This piece joins a prosthetic hand to its forearm frame and lets the wrist turn 30° each way. Datum: the wrist axis is z; y runs to the elbow, x to the back of the hand.

- Hand: a 30 mm round block, z −24 to 13. Its stop lug reaches 18.5 mm radius, spans 28° and faces the elbow, z −24 to −18.5.
- Upper pivot: a bush, 8 mm outside, with its flange on z 18.
- Lower pivot: a 17.9 mm journal. Its clamp grips a 4.2 mm ear from z −25 down, on 27 mm faces, and brakes with 3.1 N·m.
- Forearm frame: face at y 36; M3 threads at (x, z) −5, 1.3; −5, −12.3; 5, 9.8; 5, −20.8; a 7 mm locating hole at 2.5, −5.5.
- Five M3 cable adjusters with 5.5 mm hexagons, at 10.2, 3.5; 10.2, −14.5; −5, 8.1; −5, −5.5; −5, −19.1. Each pushes toward the elbow with 100 N, and one alone with 220 N in a snag.
- A cover's screw along z at x 1, y 17, bearing at z 23.

Ten a year, used dry.

Two ears, a channel and a bulkhead in one piece keep pivots and adjusters in register. At ten a year I print it in PA12 powder, then ream both ears in line in one jig, since the bores of a print alone wouldn't align well enough. The program draws these bores at 7.5 and 17.5 mm, since bores printed at their finished 8 and 18 mm would leave the reamer nothing to cut. Their lead-ins are deep enough to outlast it.

Both ears are 4.2 mm thick. The lower has a 14 mm radius, so it backs the whole 27 mm friction face; the upper needs only 9.5 mm. The channel is open toward the palm, which gives access to the adjusters. The two rear ones lie behind its edge, so a window in the roof and one in the floor let a spanner swing there.

The 4 mm bulkhead takes threaded inserts for the adjusters and lies flat on the frame, which backs it against their 500 N. A 6.8 mm spigot locates it, so the screws can pass loose 3.6 mm holes. Two posts stand 44° either side of the lug's middle: 30° of swing plus half the lug.

The part in CadQuery (millimetres):

```python
"""Wrist yoke. Two ears for the wrist's pivots on a channel that is open toward the palm side. Its bulkhead carries the five tensioners; spanners reach the two rear ones through roof and floor."""

import math
import cadquery as cq

WRIST_RANGE = 30
PLAY = 0.3
SLIP = 0.2
LEAD_IN = 0.3
CARPAL_R = 15
CARPAL_LOW = -24
CARPAL_HIGH = 13
EAR_THICK, EAR_GAP, TOP_EAR_R, BOTTOM_EAR_R = 4.2, 0.8, 9.5, 14
BUSH_SEAT = 8
BUSH_FLANGE_D = 10
WASHER_OD = 27
WASHER_SHEET = 1
HUB_SEAT = 18
REAM_STOCK = 0.5  # both pivot bores are printed so much under size, and reamed in line
STOP_R, STOP_ARC, STOP_HEIGHT, STOP_POSTS = 18.5, 14, 5.5, (20, 38)  # a lug on the carpal block, between two posts on the yoke's floor, and the arcs of these
YOKE_ROWS = [(3, -13, 14.5, -29, 17), (14, -17, 17.5, -30.5, 19), (25, -18, 18.3, -30.5, 19.5), (36, -18, 18.3, -30, 19)]  # y, x0, x1, z0, z1
YOKE_END, YOKE_BULKHEAD, YOKE_INSIDE, YOKE_CORNER, YOKE_OPEN = 36, 4, 14.5, 7, -9.5
RAIL = ((12.5, 7, -25), (20, 36, -23), 7)
YOKE_SCREWS = [(-5, 1.3), (-5, -12.3), (5, 9.8), (5, -20.8)]
SPANNER_FRONT, SPANNER_CORNER = 24, 5
SPANNER_ROOM = [(-14.5, -6.3), (6.3, -6.3), (6.3, 4), (2.5, 11), (2.5, 30), (-14.5, 30)]
SPIGOT_AT, SPIGOT_D, SPIGOT_LENGTH = (2.5, -5.5), 7, 2
CASE_WIDTH = 12
CASE_FOOT = 6
BAY_PITCH = 13.6
BAY_Z = -5.5
DECK_X = 1
DECK_THICK = 3
WEB_WIDTH = 6
BAY_BACK = DECK_X + DECK_THICK + SLIP + CASE_WIDTH / 2
SHELL_SCREW = (1, 17, 26.5)
SCREW_PILOT = 1.7
BOSS_D = 6.6
SEAT_DEPTH, SEAT_THICK = 1.9, 1.6
INSERT_M3 = (3, 4, 4)
M3_CLEAR, M3_SINK_D = 3.6, 6.8  # ISO 273 coarse: the spigot locates the yoke
REAR_SEATS = [(BAY_BACK, BAY_Z + lane * (WEB_WIDTH / 2 + CASE_FOOT)) for lane in (1, -1)]  # x, z
FRONT_SEATS = [(DECK_X - CASE_FOOT, BAY_Z + lane * BAY_PITCH) for lane in (0, -1, 1)]
TENSIONER_SEATS = REAR_SEATS + FRONT_SEATS


def brick(x0, x1, y0, y1, z0, z1):
    return cq.Workplane("XY").box(x1 - x0, y1 - y0, z1 - z0, centered=False).translate((x0, y0, z0))


def rod(a, b, d):
    way = cq.Vector(b) - cq.Vector(a)
    return cq.Workplane(cq.Plane(origin=a, normal=way)).circle(d / 2).extrude(way.Length)


def seat_bore(mouth, end, d, stock=0):
    """A bore for a fit, with a lead-in at its mouth that outlasts the reamer's stock."""
    way = cq.Vector(end) - cq.Vector(mouth)
    lead_in = cq.Solid.makeCone(d / 2 + LEAD_IN, (d - stock) / 2, LEAD_IN + stock / 2, cq.Vector(mouth), way)
    return rod(mouth, end, d - stock).union(cq.Workplane(obj=lead_in))


def oval(u0, u1, v0, v1, fullness, count=20):
    """Points round a section: fullness 2 is an ellipse, 4 nearly square; one number for each quadrant."""
    points = []
    for k in range(count):
        n = fullness[4 * k // count]
        c, s = math.cos(2 * math.pi * k / count), math.sin(2 * math.pi * k / count)
        r = (abs(c) ** n + abs(s) ** n) ** (-1 / n)
        points.append(((u0 + u1 + (u1 - u0) * c * r) / 2, (v0 + v1 + (v1 - v0) * s * r) / 2))
    return points


def skin(rings):
    """A smooth solid through rings of points."""
    wires = []
    for ring in rings:
        size, count = len(ring), len(ring) // 2

        def way(k):
            return ((ring[(k + 1) % size] - ring[k - 1]) * 8 - ring[(k + 2) % size] + ring[k - 2]) * (1 / 12)

        wires.append(cq.Wire.assembleEdges([
            cq.Edge.makeSpline(
                (ring + ring[:1])[k:k + count + 1],
                tangents=[way(k), way((k + count) % size)],
                parameters=list(range(count + 1)),
                scale=False,
            )
            for k in (0, count)
        ]))
    return cq.Workplane(obj=cq.Solid.makeLoft(wires))


def limb_rings(rows, fullness):
    return [[cq.Vector(x, y, z) for x, z in oval(*sizes, fullness)] for y, *sizes in rows]


def sector(r0, r1, start, end, z, height):
    def at(r, angle):
        return r * math.cos(math.radians(angle)), r * math.sin(math.radians(angle))

    middle = (start + end) / 2
    return (
        cq.Workplane("XY", origin=(0, 0, z))
        .moveTo(*at(r0, start))
        .lineTo(*at(r1, start))
        .threePointArc(at(r1, middle), at(r1, end))
        .lineTo(*at(r0, end))
        .threePointArc(at(r0, middle), at(r0, start))
        .close()
        .extrude(height)
    )


TOP_EAR, BOTTOM_EAR = CARPAL_HIGH + EAR_GAP, CARPAL_LOW - WASHER_SHEET

body = skin(limb_rings(YOKE_ROWS, (3.2, 3, 3, 3.6)))
bulkhead, swing, floor = YOKE_END - YOKE_BULKHEAD, WRIST_RANGE + STOP_ARC, BOTTOM_EAR - EAR_THICK
post_height = EAR_THICK + WASHER_SHEET + STOP_HEIGHT

part = body.union(rod(*RAIL).intersect(brick(-40, 40, 0, YOKE_END, -40, 40)))
part = part.cut(brick(-40, YOKE_OPEN, 0, 50, -40, TOP_EAR))
for z, r in ((TOP_EAR, TOP_EAR_R), (floor, BOTTOM_EAR_R)):
    part = part.union(rod((0, 0, z), (0, 0, z + EAR_THICK), 2 * r))
part = part.cut(rod((0, 0, TOP_EAR + EAR_THICK), (0, 0, 40), BUSH_FLANGE_D + 2))
part = part.cut(rod((0, 0, floor), (0, 0, -40), WASHER_OD + 2 * PLAY))
part = part.cut(brick(-40, YOKE_INSIDE, 0, bulkhead, BOTTOM_EAR, TOP_EAR).edges("|Y").fillet(YOKE_CORNER))

for (x, z), out in zip(REAR_SEATS, (1, -1)):
    room = (
        cq.Workplane("XZ", origin=(0, bulkhead, 0))
        .polyline([(x + u, z + out * v) for u, v in SPANNER_ROOM])
        .close()
        .extrude(bulkhead - SPANNER_FRONT)
        .edges("|Y")
        .edges(">X")
        .fillet(SPANNER_CORNER)
    )
    part = part.cut(room)

part = part.union(sector(BOTTOM_EAR_R - 1, STOP_R, 90, 90 + swing + STOP_POSTS[1], floor, post_height))
part = part.union(sector(BOTTOM_EAR_R - 1, STOP_R, 90 - swing - STOP_POSTS[0], 90, floor, post_height).intersect(body))
part = part.cut(rod((0, 0, BOTTOM_EAR), (0, 0, TOP_EAR), 2 * (CARPAL_R + 2 * PLAY)))
part = part.cut(sector(CARPAL_R, STOP_R + PLAY, 90 - swing, 90 + swing, BOTTOM_EAR, WASHER_SHEET + STOP_HEIGHT + PLAY))
part = part.cut(seat_bore((0, 0, TOP_EAR + EAR_THICK), (0, 0, 0), BUSH_SEAT, REAM_STOCK))
part = part.cut(seat_bore((0, 0, floor), (0, 0, BOTTOM_EAR), HUB_SEAT, REAM_STOCK))

x, z = SPIGOT_AT
part = part.union(rod((x, YOKE_END - 1, z), (x, YOKE_END + SPIGOT_LENGTH, z), SPIGOT_D - SLIP))
part = (
    part.copyWorkplane(cq.Workplane("XZ", origin=(0, bulkhead, 0)))
    .pushPoints(YOKE_SCREWS)
    .cskHole(M3_CLEAR, M3_SINK_D, 90, depth=YOKE_BULKHEAD)
)
for x, z in TENSIONER_SEATS:
    part = part.cut(seat_bore((x, bulkhead, z), (x, YOKE_END, z), INSERT_M3[1]))

# The post under a cover's screw, and its pilot hole
x, y, z = SHELL_SCREW
top = z - SEAT_DEPTH - SEAT_THICK
part = part.union(rod((x, y, top - 6), (x, y, top), BOSS_D - 1))
part = part.cut(rod((x, y, top - 6), (x, y, top + 1), SCREW_PILOT))

result = part
```
